Design the motor pulley for a balancing machine that spins rotors by a flat belt.

- Datum: the motor's flange face, where its shaft has a shoulder. The shaft is 24 mm across and 50 mm long, with an M8 thread in its end and a key 8 x 7 x 40 mm.
- The flange is bolted to a plate 30 mm thick, and the shaft passes through a 130 mm hole in it.
- Belt: 30 mm wide and 2 mm thick, its middle 78 mm from the datum. It must stay centred without flanges.
- A driven surface of 250 mm must reach 1200 rpm with the motor at no more than 2000 rpm.
- Peak torque 15.3 N m (1.5 x 10.2), also in braking. The two strands together pull with about 400 N.
- A guard leaves 108 mm from the datum and 84 mm above and below the axis.
- Vibration would disturb the measurement.
- 120 a year, for dusty rooms up to 35 °C.

The belt's middle lies 28 mm beyond the end of the shaft, so the pulley needs a long hub and a rim that overhangs it. Aluminium 6061 keeps that overhung mass low.

- **Diameter:** 150 mm needs 1200 x 252/152 = 1990 rpm from the motor. At 140 mm it would be 2130, over the limit.
- **Rim:** 40 mm wide for the 30 mm belt, and crowned by 0.5 mm on the radius, which draws the belt back to the middle.
- **Hub:** 52 mm across, it passes easily through the plate's hole. The bore is 51 mm long, 1 mm more than the shaft, so the end washer clamps the hub against the shoulder.
- **Key:** 15.3 N m at 12 mm radius is 1275 N. On 3 x 32 mm of key flank that is 13 N/mm², which aluminium bears.

Bore and crown are turned in one chucking so that they run true. The keyway is then broached, and the pulley is balanced and anodised.

CAD program (OpenSCAD, mm):

```openscad
// Drive pulley.

$fn = 180;

LEAD_IN = 0.5;
PLATE_X = 110;
PULLEY_D = 150;
PULLEY_W = 40;
PULLEY_CROWN = 0.5;
MOTOR_SHAFT_D = 24;
MOTOR_SHAFT_L = 50;
KEYWAY = [8, 3.3];  // DIN 6885
BELT_X = 188;

eps = 0.01;

r = PULLEY_D / 2;
bore = MOTOR_SHAFT_D / 2;
back = BELT_X - PLATE_X - PULLEY_W / 2;
face = back + PULLEY_W;
hub = MOTOR_SHAFT_L + 1;

function xy(p) = [p[0], p[1]];
function unit(v) = v / norm(v);

// The arc of the given radius that rounds corner p between a and b.
function arc(a, p, b, radius, steps = 16) =
    let (
        u = unit(a - p),
        v = unit(b - p),
        half = acos(u * v) / 2,
        centre = p + unit(u + v) * radius / sin(half),
        start = p + u * radius / tan(half) - centre,
        from = atan2(start[1], start[0]),
        sweep = -sign(cross(u, v)) * (180 - 2 * half)
    )
    [for (i = [0 : steps])
        let (t = from + sweep * i / steps)
        centre + radius * [cos(t), sin(t)]];

// An outline through the points; a third number is that corner's radius.
function outline(points) =
    let (n = len(points))
    [for (i = [0 : n - 1])
        let (p = points[i])
        each len(p) > 2
            ? arc(xy(points[(i + n - 1) % n]), xy(p), xy(points[(i + 1) % n]), p[2])
            : [p]];

// Revolves (radius, z) points about z.
module turned(points) {
    rotate_extrude() polygon(outline(points));
}

// keeps the belt on
crown_r = (pow(PULLEY_W / 2, 2) + pow(PULLEY_CROWN, 2)) / (2 * PULLEY_CROWN);
crown_steps = 24;
crown = [for (i = [0 : crown_steps])
    let (z = PULLEY_W * (i / crown_steps - 0.5))
    [r - crown_r + sqrt(crown_r * crown_r - z * z), (back + face) / 2 + z]];

module pulley() {
    difference() {
        turned([
            [bore + LEAD_IN, 0], [25, 0], [26, 1], [26, back - 10], [36, back, 5],
            each crown,
            [r - 10, face], [r - 12, back + 14, 4], [17, back + 14], [17, hub],
            [bore, hub], [bore, LEAD_IN]
        ]);
        translate([0, -KEYWAY[0] / 2, -eps])
            cube([bore + KEYWAY[1], KEYWAY[0], hub + 2 * eps]);
    }
}

pulley();
```
